Users who pull a control from both sides need a two-ended lever for their micro servo. It pushes by hand onto a 20-tooth spline, 3.9 mm over the tips, 3.6 mm at the roots and 2.7 mm long.

Measured down from the spline's end, the servo's tower top is at 2.9 mm. A small boss at 2.5 mm begins 3.45 mm from the axis, and the lever must sweep past it. A 1.5 × 4 mm screw with a 3.0 mm washer head holds the lever; at least 3 mm of it should enter the spline.

Linkage wires are up to 0.9 mm thick. Offer at least three radii between 5 and 11 mm on each side. Stall torque is 54 mN m, all of which may act on one side. It is used outdoors in dry air. 200,000 a year.

The boss beside the spline allows a hub radius of less than 3.45 mm. I take a 5.8 mm hub, which leaves about 0.9 mm of wall round the spline. The socket is 2.6 mm deep and 0.03 mm tight, so it pushes on by hand and stops above the tower. Nylon gives a little as the teeth enter.

The arms sit at the hub's outer end, above the boss. Each has four 1.0 mm holes, at 5.5, 7.7, 9.9 and 12.1 mm. At the outermost, stall pulls with 54 / 12.1 = 4.5 N. Where the arm leaves the hub it is 5.1 mm wide and 1.1 mm thick, and bends at 41 N mm / 4.7 mm³ = 9 MPa.

The screw head sits in a recess on a 0.8 mm web, so 3.2 mm of thread is left for the spline. One flat face lets the horn be moulded in a simple two-part tool.

The part in FreeCAD (millimetres):

```python
"""Double horn, drawn upside down: its flat outer face lies at z = 0, the socket opens upward, and the spline's end stops at z = 1.6."""

import math
import FreeCAD as App
import Part
from FreeCAD import Vector

EDGE = 0.25
DRAFT = 0.5
CLEAR = 0.1
SPLINE_TEETH, SPLINE_D, SPLINE_ROOT, SPLINE_LENGTH, SPLINE_CHAMFER = 20, 3.9, 3.6, 2.7, 0.3
HORN_HUB_D, HORN_HUB_HIGH, ARM_THICK, HUB_BLEND = 5.8, 4.2, 1.1, 0.6
HORN_WEB, HORN_SCREW_HOLE, HORN_HEAD_ROOM, SPLINE_GRIP = 0.8, 1.6, 3.4, 0.03
SOCKET_FLOOR = HORN_HUB_HIGH - SPLINE_LENGTH + 0.1
LINK_HOLE, LINK_PITCH = 1.0, 2.2
LONG_ARM = 13.8
ARM_TIP = 3.4


def polar(radius, degrees):
    return Vector(radius * math.cos(math.radians(degrees)), radius * math.sin(math.radians(degrees)), 0)


def spline_outline(grip=0.0):
    """The 20-tooth serration; grip makes it tighter for a horn's socket."""
    step = 360 / SPLINE_TEETH
    corners = ((SPLINE_ROOT, -0.4), (SPLINE_D, -0.12), (SPLINE_D, 0.12), (SPLINE_ROOT, 0.4))
    points = [polar((d - grip) / 2, (k + part) * step) for k in range(SPLINE_TEETH) for d, part in corners]
    return Part.Face(Part.makePolygon(points + points[:1]))


arms = 2
reach = LONG_ARM
root_width = HORN_HUB_D - 0.2
holes = 4

tip = reach - ARM_TIP / 2
foot, top = (HORN_HUB_D - CLEAR) / 2 + HUB_BLEND, ARM_THICK + HUB_BLEND

sides = Part.makePolygon([
    Vector(tip, ARM_TIP / 2, 0),
    Vector(0, root_width / 2, 0),
    Vector(0, -root_width / 2, 0),
    Vector(tip, -ARM_TIP / 2, 0),
])
end = Part.Arc(Vector(tip, -ARM_TIP / 2, 0), Vector(reach, 0, 0), Vector(tip, ARM_TIP / 2, 0))
arm = Part.Face(Part.Wire(sides.Edges + [end.toShape()])).extrude(Vector(0, 0, top))
for k in range(holes):
    arm = arm.cut(Part.makeCylinder(LINK_HOLE / 2, top, Vector(tip - k * LINK_PITCH, 0, 0)))
part = arm
for k in range(1, arms):
    part = part.fuse(arm.rotated(Vector(0, 0, 0), Vector(0, 0, 1), k * 360 / arms))
part = part.removeSplitter()

# The arms' faces blend up into the hub
middle = HUB_BLEND * math.sqrt(0.5)
blend = Part.Arc(
    Vector(0, foot, ARM_THICK),
    Vector(0, foot - middle, top - middle),
    Vector(0, foot - HUB_BLEND, top),
)
above = Part.makePolygon([
    Vector(0, foot - HUB_BLEND, top),
    Vector(0, reach + 1, top),
    Vector(0, reach + 1, ARM_THICK),
    Vector(0, foot, ARM_THICK),
])
profile = Part.Face(Part.Wire([blend.toShape()] + above.Edges))
part = part.cut(profile.revolve(Vector(0, 0, 0), Vector(0, 0, 1), 360))

hub_top = HORN_HUB_D / 2 - HORN_HUB_HIGH * math.tan(math.radians(DRAFT))
hub = Part.makeCone(HORN_HUB_D / 2, hub_top, HORN_HUB_HIGH)
hub = hub.makeFillet(EDGE, [e for e in hub.Edges if e.BoundBox.ZMin > HORN_HUB_HIGH - 0.01])
part = part.fuse(hub).removeSplitter()

# Socket for the 20-tooth spline, a push fit, with a lead-in
socket = spline_outline(SPLINE_GRIP).extrude(Vector(0, 0, SPLINE_LENGTH))
part = part.cut(socket.translated(Vector(0, 0, SOCKET_FLOOR)))
part = part.cut(Part.makeCone(
    SPLINE_ROOT / 2 - 0.05,
    SPLINE_ROOT / 2 - 0.05 + SPLINE_CHAMFER,
    SPLINE_CHAMFER,
    Vector(0, 0, HORN_HUB_HIGH - SPLINE_CHAMFER),
))

# Seat of the horn screw
part = part.cut(Part.makeCylinder(HORN_SCREW_HOLE / 2, HORN_HUB_HIGH))
part = part.cut(Part.makeCylinder(HORN_HEAD_ROOM / 2, SOCKET_FLOOR - HORN_WEB))

result = part.removeSplitter()
Part.show(result)
```
